This part closes a rolling toy dog's back. Datum: the floor, midway between the wheels; y aft, z up.

1. It meets the lower body at z 62, rising at 12° ahead of y -42. Five 2.3 mm screws come up at (±15.3, -30.5), (±18.3, 20) and (0, 50.9), through floors ending at z 58.9.
2. It traps four hexagonal leg spigots, 13 across flats, at y ±35, z 62, each between a shoulder at x ±25.1 and a 17.6 x 19 x 2.8 flange at x ±22.
3. It carries a neck post's 19.4 x 11.4 foot at y -42.5, z 81.3, with screws at x ±7.2, and an oval collar, 37.6 x 34.6, at y -40.5, z 82.4, tilted 12.5° down forwards.
4. It holds a tail's 9 x 8.8 oval tenon, glued in, at y 45.4, down to z 73.5.
5. An infrared receiver at (0, -51) and two 3 mm LEDs at (±8.5, -50.8) stand up through it under the collar. Two 0.9 mm leads run inside at x ±1.3, z 75.5: one from a touch foil glued under the back near y 28, one from the head through the neck post's 8 mm bore. The circuit board's top, at z 64.7, is held down at (10.3, 16) against the push of the battery's plug from below.
6. Loads: 70 N on the back, or pulling neck, tail or leg.
7. 100,000 a year.

Seam, neck and tail all open upward or downward, so one ABS moulding drawn upward can hold them. The wall is 2 mm.

The flanks are filled to 3 mm between each leg's shoulder and flange, so that a pull on a leg presses on flat faces. Both shells share the hexagonal holes, and the legs are trapped as the body closes. Arches across the inside, at y -30.5 and 41.2, keep the flanks from spreading. Ribs tie four of the five screw bosses to the flanks.

The neck's foot sits in a level pocket with a 2 mm floor, in a deck that slopes with the collar. A low bead surrounds the collar's seat. The tail's socket runs 0.6 mm deeper than the tenon, so the tenon cannot bottom before the tail seats. Along the seam a 0.95 mm outer lip laps over the lower shell.

The model, in CadQuery:

```python
"""Upper torso."""

import math
import cadquery as cq

WALL = 2.0
LEG_WALL = 1.6
LIP, LIP_HIGH, LIP_PLAY = 0.95, 1.3, 0.1  # the lap at a seam
ROOT = 0.6  # bosses and ribs end this far under the skin
DRAFT, RIB = 1.0, 1.1
PILOT = 1.8
CLEAR = 2.6
BOSS = 4.6
WELL = 4.8
WELL_FLOOR = 1.4
TORSO = [(-61.5, 1.5, 64.7, 67.7, 66.2), (-60.5, 6.5, 58.5, 73, 66), (-58, 12.5, 52.5, 78.6, 65.4), (-52.5, 19.3, 46, 84.8, 64.2), (-45, 23.8, 41.3, 89.6, 62.6),
         (-36, 25, 39.5, 91.2, 62), (-27, 24.8, 39.7, 88.8, 62), (-17, 23.7, 40.8, 85, 62), (-8, 22.5, 41.7, 82.6, 62), (2, 21.5, 42.2, 81.3, 62),
         (10, 21.3, 42.2, 81.2, 62), (18, 22.8, 40.7, 83.5, 62), (27, 24.4, 38.7, 86.8, 62), (35, 24.7, 38.2, 87.8, 62), (43, 22.8, 39.8, 85.7, 62),
         (50, 16.8, 45, 80, 62), (54, 9.5, 52, 72.3, 62), (55.7, 1.5, 60.5, 63.5, 62)]
TORSO_FULL = 2.2  # 2 is an ellipse, more is squarer
SEAM_Z, SEAM_KNEE_Y, SEAM_RISE = 62, -42, 12  # the seam is level, and climbs round the chest at this angle
WAIST = [(0.5, 22.3, 21.6), (3.3, 20.3, 18.7), (10.2, 20.3, 18.7), (10.3, 20.8, 19.1), (11.8, 22.6, 21.3)]  # the groove: y, half width, half height
WAIST_Z, WAIST_Y, WAIST_DEEP = 61.7, 6, 1.0
HIP_Y, FLANK_X, SOCKET_X, SEAT_RIM, HIP_PLAY = 35, 25.1, 22.1, 1.8, 0.05  # legs sit at y = +-HIP_Y on flat seats, and their flanges behind these
SPIGOT = 13
FLANGE_W, FLANGE_H, FLANGE_R, FLANGE_T = 17.6, 19, 6.5, 2.8
TORSO_SCREWS = [(15.3, -30.5), (-15.3, -30.5), (18.3, 20), (-18.3, 20), (0, 50.9)]
TORSO_SCREW_Z = 57.5
COLLAR_Y = -40.5
COLLAR_Z = 82.4
COLLAR_TILT = 12.5
COLLAR_W = 38.4
COLLAR_L = 35.4
COLLAR_BEAD = [(-2.6, 1), (0.2, 0.9), (0.5, 0.65)]  # the rim round its seat: height, and width beyond the seat
CLIPS, CLIP_X, CLIP_Z = (-30.5, 15), 1.3, 75.5  # combs under the back that grip the touch leads
NECK_Y = -42.5
DECK_T = 2.7
DECK_LOW = 79.3
DECK_HIGH = 81.3
NECK_BORE = 8
FOOT_L = 19.4
FOOT_W = 11.4
FOOT_SCREW = 7.2
TAIL_Y = 45.4
TAIL_Z = 83
TENON = (9.1, 8.9)
TENON_Z = 73.5
BOARD_Z = 63.5
BOARD_T = 1.2
BOARD_HOLDER = (10.3, 16)
RECEIVER_AT = (0, -51)
LAMPS = [(8.5, -50.8), (-8.5, -50.8)]
UP = cq.Vector(0, 0, 1)
DOWN = cq.Vector(0, 0, -1)
LEFT = cq.Vector(1, 0, 0)
RIGHT = cq.Vector(-1, 0, 0)
AFT = cq.Vector(0, 1, 0)


def slope(degrees):
    return math.tan(math.radians(degrees))


def evened(rows, count):
    """A table at even steps, on a smooth curve through its rows."""
    steps = [math.dist(a, b) for a, b in zip(rows, rows[1:])]
    rates = [[(v - u) / h for u, v in zip(a, b)] for a, b, h in zip(rows, rows[1:], steps)]
    blend = lambda i, j, way: [p + way * (q - p) * steps[i] / (steps[i] + steps[j]) for p, q in zip(rates[i], rates[j])]
    slopes = [blend(0, 1, -1), *[blend(k - 1, k, 1) for k in range(1, len(steps))], blend(-1, -2, -1)]
    run, out = [sum(steps[:k]) for k in range(len(steps) + 1)], []
    for i in range(count + 1):
        s = run[-1] * i / count
        k = min(sum(r <= s for r in run), len(steps)) - 1
        t, h = (s - run[k]) / steps[k], steps[k]
        out.append([(1 + 2 * t) * (1 - t) ** 2 * a + t * (1 - t) ** 2 * h * p + t * t * (3 - 2 * t) * b + t * t * (t - 1) * h * q
                    for a, b, p, q in zip(rows[k], rows[k + 1], slopes[k], slopes[k + 1])])
    return out


def oval(count, full=2.0):
    """Points round a section of unit size."""
    ways = [(math.cos(2 * math.pi * k / count), math.sin(2 * math.pi * k / count)) for k in range(count)]
    return [(u / (r := (abs(u) ** full + abs(v) ** full) ** (1 / full)), v / r) for u, v in ways]


def middle(ring):
    return sum(ring, cq.Vector()) * (1 / len(ring))


def flattened(ring, normal):
    centre = middle(ring)
    return [p - normal * (p - centre).dot(normal) for p in ring]


def sunk(rings, deep):
    """The rings moved in under their surface by a depth, which is a function of the point."""
    count, last = len(rings[0]), len(rings) - 1
    normal = lambda k, i: (rings[k][(i + 1) % count] - rings[k][i - 1]).cross(rings[min(k + 1, last)][i] - rings[max(k - 1, 0)][i]).normalized()
    way = math.copysign(1, normal(last // 3, 0).dot(middle(rings[last // 3]) - rings[last // 3][0]))
    out = [[p + normal(k, i) * (way * deep(p)) for i, p in enumerate(ring)] for k, ring in enumerate(rings)]
    for k in (0, last):
        axis = (rings[k][0] - middle(rings[k])).cross(rings[k][count // 4] - middle(rings[k])).normalized()
        out[k] = flattened(out[k], axis)
    return out


def skin(rings, ruled=False):
    """A solid lofted through closed splines."""
    wires = [cq.Wire.assembleEdges([cq.Edge.makeSpline(r, periodic=True, parameters=[float(k) for k in range(len(r) + 1)])]) for r in rings]
    return cq.Workplane(obj=cq.Solid.makeLoft(wires, ruled))


def together(shapes):
    """Several shapes on one workplane."""
    return cq.Workplane().newObject([solid for shape in shapes for solid in shape.vals()])


def peg(at, way, d, length, draft=DRAFT):
    """A round boss or hole, d across at its start; it narrows by the draft, or widens if that is negative."""
    if draft:
        return cq.Workplane(obj=cq.Solid.makeCone(d / 2, d / 2 - length * slope(draft), length, cq.Vector(at), way))
    return cq.Workplane(obj=cq.Solid.makeCylinder(d / 2, length, cq.Vector(at), way))


def block(at, way, w, l, length, draft=DRAFT, r=0.0):
    """A rib, pad or pocket, w by l at its start (w along x, or along y if it runs along x), drafted like a peg."""
    grow = max(-length * slope(draft), 0)
    start = cq.Vector(at)
    if grow:
        start, way = start + way * length, way * -1
    pad = (
        cq.Workplane(cq.Plane(start, AFT if way.x else LEFT, way))
        .rect(w + 2 * grow, l + 2 * grow)
        .extrude(length, taper=abs(draft))
    )
    if r:
        radius = min(r, min(w, l) / 2 - max(length * slope(draft), 0) - 0.1)
        pad = pad.edges().filter(lambda e: abs(e.tangentAt().dot(way)) > 0.5).fillet(radius)
    return pad


def boss(head, way, length):
    """The post that a screw enters past the floor it clamps; head is where the screw's head bears, and way is where that head looks."""
    return peg(cq.Vector(head) - way * WELL_FLOOR, way * -1, BOSS, length, -0.6)


def pilot(head, way, depth):
    return peg(cq.Vector(head) - way * WELL_FLOOR, way * -1, PILOT + 0.05, depth, 0.55)


def neck_seat(grow=0.0):
    """The level pocket for the neck post's foot in the torso's slanted deck."""
    return block((0, NECK_Y, DECK_HIGH - grow), UP, FOOT_L + 0.5 + 2 * grow, FOOT_W + 0.5 + 2 * grow, 3 + grow, -DRAFT, FOOT_W / 2 + grow)


def collar_plane(drop=0.0):
    return cq.Workplane("XY", origin=(0, COLLAR_Y, COLLAR_Z)).transformed(rotate=(COLLAR_TILT, 0, 0)).workplane(offset=-drop)


def collar_bead():
    """The torso's rim round the collar."""
    plane = collar_plane().plane

    def lofted(rows):
        rings = [cq.Wire.makeEllipse(COLLAR_W / 2 + wide, COLLAR_L / 2 + wide, plane.origin + UP * high, plane.zDir, plane.xDir) for high, wide in rows]
        return cq.Workplane(obj=cq.Solid.makeLoft(rings, True))

    return lofted(COLLAR_BEAD).cut(lofted([(0, 0.08), (1, 0.15)]))


def torso_rings(depth=0.0):
    """The skin, or a surface under it, which sinks further beneath the waist groove."""
    rings = [[cq.Vector(w * u, y, mid + v * (back - mid if v > 0 else mid - belly)) for v, u in oval(28, TORSO_FULL)] for y, w, belly, back, mid in evened(TORSO, 44)]
    if not depth:
        return rings
    return sunk(rings, lambda p: depth + WAIST_DEEP * math.exp(-((p.y - WAIST_Y) / 8) ** 4))


def torso(depth=0.0):
    body = skin(torso_rings(depth))
    if depth:
        return body
    groove = skin([[cq.Vector(w * u, y, WAIST_Z + h * v) for v, u in oval(28, TORSO_FULL)] for y, w, h in WAIST], True)
    return body.cut(block((0, WAIST[0][0], WAIST_Z), AFT, 60, 60, WAIST[-1][0] - WAIST[0][0], 0).cut(groove))


def under_seam(top=0.0, bottom=-70.0):
    """All that lies between these heights over the torso's seam."""
    seam = [(-110, SEAM_Z + (SEAM_KNEE_Y + 110) * slope(SEAM_RISE)), (SEAM_KNEE_Y, SEAM_Z), (110, SEAM_Z)]
    corners = [(y, z + top) for y, z in seam] + [(y, z + bottom) for y, z in seam[::-1]]
    return cq.Workplane("YZ").workplane(offset=-70).polyline(corners).close().extrude(140)


def over_deck(drop=0.0):
    return collar_plane(drop).rect(60, 48).extrude(20)


def hexagon(start, end, across):
    """A leg's spigot, or its hole, from x = start to end."""
    return cq.Workplane("YZ", origin=(start, 0, SEAM_Z)).polygon(6, across / math.cos(math.pi / 6)).extrude(end - start)


def hip_plate(x, thick, grow=0.0, draft=DRAFT):
    """A plate with the outline of a leg's flange."""
    return block((x, 0, SEAM_Z), RIGHT, FLANGE_W + 2 * grow, FLANGE_H + 2 * grow, thick, draft, FLANGE_R + grow)


def at_hips(shape):
    """A shape drawn at y = 0 on the left side, at all four legs."""
    return [handed.translate((0, y, 0)) for handed in (shape, shape.mirror("YZ")) for y in (-HIP_Y, HIP_Y)]


def drafted(shape, x):
    """Cut off outside a face at x that leans inward from the seam up."""
    face = cq.Plane(cq.Vector(x, 0, SEAM_Z), AFT, cq.Vector(-1, 0, -slope(0.55)))
    return shape.intersect(cq.Workplane(face).rect(80, 80).extrude(20))


def leg_holes():
    return at_hips(hexagon(SOCKET_X - 1, FLANK_X + 2, SPIGOT + 2 * HIP_PLAY))


def leg_seats():
    """Flat seats on the flanks for the legs' shoulders."""
    return at_hips(drafted(hip_plate(FLANK_X + 0.3, 6.5, SEAT_RIM, -8), FLANK_X))


def flange_rooms():
    return at_hips(drafted(hip_plate(SOCKET_X + 0.3, FLANGE_T + 0.5, 0.25, 0), SOCKET_X))


def leg_pads():
    """They fill the flanks out to the flanges, from the seam up."""
    pads = at_hips(block((SOCKET_X + 2.7, 0, SEAM_Z - 2), UP, 6, FLANGE_W + 2 * SEAT_RIM, 16, -0.6))
    return [pad.cut(under_seam()) for pad in pads]


def torso_screw_heads():
    return [(x, y, TORSO_SCREW_Z) for x, y in TORSO_SCREWS]


def upright(size, z, high, draft):
    """An oval bar under the tail, of that size at height z, running down."""
    w, l = size
    inset = high * slope(draft)
    return (
        cq.Workplane("XY", origin=(0, TAIL_Y, z))
        .ellipse(w / 2, l / 2)
        .workplane(offset=-high)
        .ellipse(w / 2 - inset, l / 2 - inset)
        .loft(ruled=True)
    )


def tail_socket():
    return upright([size + 0.17 for size in TENON], TAIL_Z + 5, TAIL_Z + 5.6 - TENON_Z, 0.6)  # deeper than the tenon by its gate's scar


def lead_clip(y):
    """A comb with two slots, which narrow to a lead's diameter."""
    slots = [block((side * CLIP_X, y, CLIP_Z - 2.5), UP, 1.15, 3, 3.4, 2) for side in (1, -1)]
    return block((0, y, CLIP_Z - 2.5), UP, 4 * CLIP_X + 1.2, 1.2, 16, -0.55).cut(together(slots))


inside = (
    cq.Workplane()
    .union(together(leg_pads() + [boss(head, DOWN, 30) for head in torso_screw_heads()]))
    # Ribs from the bosses to the flanks; the front pair stands over the legs' flanges and takes a pull on head or leg
    .union(together([block((x + math.copysign(5, x), y, SEAM_Z + 3), UP, 7, RIB, 22, -0.55) for x, y in TORSO_SCREWS[2:4]]))
    .union(together([block((x + math.copysign(5, x), y, SEAM_Z + FLANGE_H / 2 + 0.7), UP, 7, LEG_WALL, 22, -0.55) for x, y in TORSO_SCREWS[:2]]))
    # arches that keep the flanks from spreading
    .union(together([block((0, y, z), UP, 52, RIB, 18, -0.55) for y, z in ((TORSO_SCREWS[0][1], 77.5), (TAIL_Y - 4.2, 71))]))
    .union(together([over_deck(DECK_T), upright([size + 4 for size in TENON], TAIL_Z + 5, TAIL_Z + 7.1 - TENON_Z, 2)]))
    .union(neck_seat(DECK_HIGH - DECK_LOW))
    .union(together([lead_clip(y) for y in CLIPS] + [block((*BOARD_HOLDER, BOARD_Z + BOARD_T + 0.05), UP, 4, 1.2, 20, -0.55)]))
)

shell = (
    torso()
    .union(together(leg_seats()))
    .cut(under_seam())
    .cut(torso(WALL))
    .cut(torso(WALL - LIP - LIP_PLAY).intersect(under_seam(LIP_HIGH + 0.2, -0.5)))
    .union(inside.intersect(torso(ROOT)))
    .cut(together([over_deck(), tail_socket(), *leg_holes(), *flange_rooms()]))
    .union(collar_bead())
    .union(block((0, NECK_Y, DECK_HIGH), DOWN, FOOT_L + 0.4, FOOT_W + 0.4, 3.2, -DRAFT, FOOT_W / 2).intersect(over_deck(0.5)))
    .cut(neck_seat())
    .cut(together([peg((0, NECK_Y, 76), UP, NECK_BORE + 0.3, 10), block((RECEIVER_AT[0], RECEIVER_AT[1] - 1, 73), UP, 7, 6.6, 11, r=0.8)]))
    .cut(together([peg((x, y, 75), UP, 5, 9) for x, y in LAMPS] + [peg((side * FOOT_SCREW, NECK_Y, 78), UP, CLEAR, 7, 0) for side in (1, -1)]))
    .cut(together([peg((side * FOOT_SCREW, NECK_Y, DECK_LOW), DOWN, WELL, 1.5, -10) for side in (1, -1)]))
    .cut(together([pilot(head, DOWN, 12) for head in torso_screw_heads()]))
)

result = shell
```
